This is the last piece of a robot arm, 90 mm across like the wrist behind it, and 5,000 are made a year. Tools bolt to its face to ISO 9409-1-50-4-M6: 63 mm spigot, 31.5 mm recess 6.2 mm deep, four M6 threads and a 6 mm pin on a 50 mm circle. Measured inward from that face, a force sensor's 42 mm foot seats at 19 mm, with a 22 mm pilot, three M5 screws entering 7 mm and two 4 mm dowels, all five on a 30 mm circle, 60° apart. The sensor's outer ring, 84.4 mm across from 41.5 to 51.5 mm, may touch nothing here but its O-ring. A 77 mm circuit board stands on three 5 mm spacers on a 68 mm circle, and an M8 socket sits in the side at 35 mm. The wrist can load it with 56 Nm.

Everything the tool does must reach the sensor through its foot, so the part is a cup with a central boss, and the rim stays 0.3 mm clear of the sensor all round. It is turned from 6061-T6 and then milled and drilled.

The floor is 14 mm thick, so the tips of the M6 drills stop 1.5 mm short of the inside. The boss stands 5 mm above it. Without that height the M5 holes would break into the tool recess; with it about 1 mm is left.

The bore is 79 mm for the board, which leaves a 5.5 mm wall, and opens to 85 mm round the sensor's ring. The socket sits on a flat cut 1 mm into the side, 44 mm from the axis, where 4.5 mm of wall remains behind the socket. The flat is 12 mm high and ends at 41 mm, and the bore opens to 85 mm at 41.25 mm. Cut 2.5 mm deep, the flat would leave only 0.25 mm of metal to hold the rim there, and the cutter could break through it. At 1 mm deep it leaves 1.5 mm, and is still 18.9 mm wide for the socket's 11 mm collar. The outer corner at the tool face has a 4 mm chamfer, since people work beside it.

The part in CadQuery (millimetres):

```python
"""Tool flange."""

import math
import cadquery as cq

TOOL_OFFSET = 116.55
PITCH = {2: 0.4, 3: 0.5, 4: 0.7, 5: 0.8, 6: 1, 8: 1.25}
LEAD = 0.5  # lead-in chamfer
EDGE_BREAK = 0.3  # on cut edges that a hand meets
REAM_STOCK, REAM_ROOM = 0.2, 1


def tan(angle):
    return math.tan(math.radians(angle))


class Size:
    """One size of joint module: its radius, the height at which its axes cross, and the width of the band at its seam."""

    def __init__(self, radius, crossing, band):
        self.radius, self.crossing, self.band = radius, crossing, band


SMALL = Size(radius=45, crossing=55, band=10)
TOOL_SPIGOT, TOOL_SPIGOT_HEIGHT, TOOL_RECESS, TOOL_RECESS_DEPTH = 63, 6.5, 31.5, 6.2
TOOL_SCREW, TOOL_CIRCLE, TOOL_ANGLES, TOOL_THREAD, TOOL_PIN, TOOL_PIN_DEPTH = 6, 50, (45, 135, 225, 315), 8, 6, 6.2
TOOL_SEAM, TOOL_SINK = TOOL_OFFSET - SMALL.crossing - SMALL.band, 7
TOOL_CHAMFER = 4
TOOL_FLAT = 44  # from the axis; leaves 1.5 mm outside the mouth's bore
TOOL_FLAT_WIDTH = 12
TOOL_SOCKET_AT = 35
TOOL_SOCKET = 8
TOOL_FLOOR, TOOL_BOSS, TOOL_BORE, TOOL_MOUTH, TOOL_GAP = 14, 19, 79, 85, 0.3
SENSOR_HUB = 42
SENSOR_WEB = (-10, -3)
SENSOR_PILOT = 22
SENSOR_SCREW = 5
SENSOR_SCREW_LENGTH = 20
SENSOR_CIRCLE = 30
SENSOR_GRIP = 13
SENSOR_ANGLES = (60, 180, 300)
DOWEL, DOWEL_LENGTH, DOWEL_ANGLES = 4, 10, (120, 240)
TOOL_BOARD_CIRCLE = 34
TOOL_BOARD_ANGLES = (100, 220, 340)
SENSOR_THREAD = SENSOR_SCREW_LENGTH - SENSOR_GRIP + 1.2
TOOL_BOARD_THREAD = 4


def around(radius, angles):
    return [(radius * math.cos(math.radians(angle)), radius * math.sin(math.radians(angle))) for angle in angles]


def turned(points):
    """A solid of revolution about Z from (radius, height) points."""
    return cq.Workplane("XZ").polyline(points).close().revolve(360, (0, 0), (0, 1))


def drill_depth(thread, depth):
    return depth + 3 * PITCH[thread]


def tapped_hole(thread, depth):
    """A blind thread down from z = 0, with its core hole and drill point."""
    core, bottom = (thread - PITCH[thread]) / 2, drill_depth(thread, depth)
    return turned([(0, 0), (thread / 2, 0), (thread / 2, -depth), (core, -depth), (core, -bottom), (0, -bottom - core / tan(59))])


def reamed_hole(diameter, depth):
    """An H7 hole down from z = 0, with room for the reamer's lead."""
    r, drill = diameter / 2, (diameter - REAM_STOCK) / 2
    return turned([(0, 0), (r, 0), (r, -depth), (drill, -depth), (drill, -depth - REAM_ROOM), (0, -depth - REAM_ROOM)])


def copies(plane, points, tool):
    """The tool at each point of a plane, pointing into the material."""
    return cq.Workplane(plane).pushPoints(points).eachpoint(lambda loc: tool.val().moved(loc), True)


def tool_flange_profile():
    recess, spigot, r, mouth, step = TOOL_RECESS / 2, TOOL_SPIGOT / 2, SMALL.radius, TOOL_SEAM - TOOL_GAP, TOOL_SEAM + SENSOR_WEB[0] - TOOL_GAP
    pilot = SENSOR_PILOT / 2
    return [(0, TOOL_RECESS_DEPTH), (recess, TOOL_RECESS_DEPTH), (recess, LEAD), (recess + LEAD, 0), (spigot - LEAD, 0), (spigot, LEAD),
            (spigot, TOOL_SPIGOT_HEIGHT), (r - TOOL_CHAMFER, TOOL_SPIGOT_HEIGHT), (r, TOOL_SPIGOT_HEIGHT + TOOL_CHAMFER), (r, mouth - EDGE_BREAK), (r - EDGE_BREAK, mouth),
            (TOOL_MOUTH / 2 + LEAD, mouth), (TOOL_MOUTH / 2, mouth - LEAD), (TOOL_MOUTH / 2, step), (TOOL_BORE / 2, step), (TOOL_BORE / 2, TOOL_FLOOR),
            (SENSOR_HUB / 2, TOOL_FLOOR), (SENSOR_HUB / 2, TOOL_BOSS), (pilot + LEAD, TOOL_BOSS), (pilot, TOOL_BOSS - LEAD), (pilot, TOOL_BOSS - 3), (0, TOOL_BOSS - 3)]


underside = cq.Plane(origin=(0, 0, 0), xDir=(1, 0, 0), normal=(0, 0, -1))
boss = cq.Plane(origin=(0, 0, TOOL_BOSS), xDir=(1, 0, 0), normal=(0, 0, 1))
floor = cq.Plane(origin=(0, 0, TOOL_FLOOR), xDir=(1, 0, 0), normal=(0, 0, 1))
socket = cq.Workplane("YZ", origin=(TOOL_FLAT, 0, TOOL_SOCKET_AT))
sink = turned([(0, 0), (TOOL_SINK / 2, 0), (0, -TOOL_SINK / 2)])

result = (
    turned(tool_flange_profile())
    .cut(copies(underside, around(TOOL_CIRCLE / 2, TOOL_ANGLES), tapped_hole(TOOL_SCREW, TOOL_THREAD)))
    .cut(copies(underside, around(TOOL_CIRCLE / 2, [0]), reamed_hole(TOOL_PIN, TOOL_PIN_DEPTH)))
    .cut(copies(underside, around(TOOL_CIRCLE / 2, (0, *TOOL_ANGLES)), sink))
    .cut(socket.rect(SMALL.radius, TOOL_FLAT_WIDTH).extrude(5))
    .cut(socket.circle(TOOL_SOCKET / 2).extrude(-5))
    .cut(copies(boss, around(SENSOR_CIRCLE / 2, SENSOR_ANGLES), tapped_hole(SENSOR_SCREW, SENSOR_THREAD)))
    .cut(copies(boss, around(SENSOR_CIRCLE / 2, DOWEL_ANGLES), reamed_hole(DOWEL, DOWEL_LENGTH / 2)))
    .cut(copies(floor, around(TOOL_BOARD_CIRCLE, TOOL_BOARD_ANGLES), tapped_hole(3, TOOL_BOARD_THREAD)))
)
```
